This piece shields the tip of a quadcopter's arm in a crash and is also one of the craft's four feet, on concrete and gravel. From the motor axis, x outward, the 5 mm thick arm has corners at half widths of 9.9, 12.6, 10, 6 and 2.6 mm at x 0.5, 5, 8.8, 12.4 and 21, rounded to radii of 2, 3, 3, 4 and 2.2 mm, and a triangular window from x 9.5, where it is 8 mm wide, to a point at x 18, with its corners rounded to 1.2 mm; the arm's underside must stand 8 mm above the ground. The two outer motor screws, M3 at (5.7, ±5.7), come up from below and may hold the guard, but must stay tight; a key needs a 7 mm passage on the motor axis, the all-up craft weighs 0.9 kg, and 8,000 guards are wanted a year.

A foot that also takes crashes should give and spring back, so the guard is moulded in TPU; 8,000 a year pay for the tool.

A rim as high as the arm wraps the tip, with 0.05 mm of play and a wall of about 1.5 mm at the end. A key fills the arm's window, so that a side blow is not left to the screws. The 2 mm floor lies under the arm, and its edge is bevelled.

TPU creeps under a screw head. The two screw holes are therefore 4.5 mm wide, to take metal sleeves as long as the floor is thick, and the screws clamp through these. The floor ends at the motor axis, where a half-round notch, 7 mm wide, lets the key up to the motor.

The foot tapers through the remaining 6 mm to a sole 5 mm long. A small blind hole cores it. Rim, pocket and key have 1 degree of draft.

The part in build123d (millimetres):

```python
"""Tip guard. About the motor axis, X outward. The arm's tip lies in its rim, and a key fills the arm's window."""

import math
from build123d import *

FOOT_HEIGHT = 5
PLATE_T = 3
ARM_T = 5
Z_FLOOR = FOOT_HEIGHT + PLATE_T
DRAFT = 1
MOTOR_CIRCLES, SHAFT_CLEAR = (16, 19), 7  # motor mount standard, four M3
ARM_TIP = [(0.5, 9.9, 2), (5, 12.6, 3), (8.8, 10, 3), (12.4, 6, 4), (21, 2.6, 2.2)]  # from the motor axis outward
TIP_WINDOW = [(9.5, -4), (18, 0), (9.5, 4)]
GUARD_RIM = [(-0.2, 11.3, 0), (5, 14.4, 4), (9.9, 11.2, 4), (13.3, 7.4, 3), (22.6, 3.7, 3.4)]
GUARD_FLOOR_T, GUARD_BEVEL, GUARD_BLEND, GUARD_PLAY = 2, 35, 0.8, 0.05
GUARD_SLEEVE = 4.5  # crush sleeves carry the outer motor screws' load through the floor
Z_GUARD = Z_FLOOR - GUARD_FLOOR_T
FOOT_TOP, FOOT_SOLE = (10, 6.8, 21, 2.6), (13.5, 2.4, 18.5, 1.8)  # inner end, its half width, outer end, its half width
MIN = (Align.CENTER, Align.CENTER, Align.MIN)


def outline(corners, radius=0.0, plane=Plane.XY):
    """A face through corners (a, b) or (a, b, radius), facing along the plane's normal."""
    if sum(p[0] * q[1] - q[0] * p[1] for p, q in zip(corners, corners[1:] + corners[:1])) < 0:
        corners = corners[::-1]
    turns = []
    for before, here, after in zip(corners[-1:] + corners[:-1], corners, corners[1:] + corners[:1]):
        p, r = Vector(*here[:2]), here[2] if len(here) > 2 else radius
        a, b = (Vector(*before[:2]) - p).normalized(), (Vector(*after[:2]) - p).normalized()
        half = math.acos(max(-1, min(1, a.dot(b)))) / 2
        back = r / math.tan(half)
        turns.append((p + a * back, p + (a + b).normalized() * (r / math.sin(half) - r), p + b * back) if back > 1e-4 else (p, None, p))
    edges = []
    for (start, middle, end), (following, _, _) in zip(turns, turns[1:] + turns[:1]):
        if middle is not None:
            edges.append(Edge.make_three_point_arc(start, middle, end))
        if (following - end).length > 1e-6:
            edges.append(Edge.make_line(end, following))
    return plane.from_local_coords(Face(Wire(edges)))


def about_x(half):
    return half + [(p[0], -p[1], *p[2:]) for p in half[::-1] if p[1]]


def on_arm(angle, along, across, *more):
    c, s = math.cos(math.radians(angle)), math.sin(math.radians(angle))
    return (along * c - across * s, along * s + across * c, *more)


def level(z):
    return Plane.XY.offset(z)


MOTOR_HOLES = [on_arm(90 * k - 45, MOTOR_CIRCLES[0] / 2, 0) for k in range(4)]
GUARD_HOLES = MOTOR_HOLES[:2]

rim = about_x(GUARD_RIM)
pocket = about_x([(-4, 7.4, 0), *[(u + GUARD_PLAY, v + GUARD_PLAY, r) for u, v, r in ARM_TIP]])
foot = lambda u0, v0, u1, v1, z, r: outline(about_x([(u0, v0), (u1, v1)]), r, level(z))
with BuildPart() as guard:
    extrude(outline(rim, plane=level(Z_FLOOR)), ARM_T, taper=DRAFT)
    fillet(guard.edges().group_by(Axis.Z)[-1].filter_by(lambda e: e.center().X > 0), GUARD_BLEND)
    extrude(outline(pocket, plane=level(Z_FLOOR)), ARM_T, taper=-DRAFT, mode=Mode.SUBTRACT)
    extrude(outline(rim, plane=level(Z_FLOOR)), -GUARD_FLOOR_T, taper=GUARD_BEVEL)
    loft([foot(*FOOT_TOP, Z_GUARD, 2.4), foot(*FOOT_SOLE, 0, 1.2)], ruled=True)
    with BuildSketch(level(Z_FLOOR)):
        add(outline(TIP_WINDOW, 1.2))
        offset(amount=-GUARD_PLAY)
    extrude(amount=ARM_T - 0.5, taper=DRAFT)
    with BuildSketch(level(Z_GUARD)):
        Circle(SHAFT_CLEAR / 2)
        with Locations(*GUARD_HOLES):
            Circle(GUARD_SLEEVE / 2)
    extrude(amount=GUARD_FLOOR_T, mode=Mode.SUBTRACT)
    with Locations(((FOOT_SOLE[0] + FOOT_SOLE[2]) / 2 - 0.3, 0, 0)):
        Cone(1.1, 0.9, Z_GUARD, align=MIN, mode=Mode.SUBTRACT)

result = guard.part
```
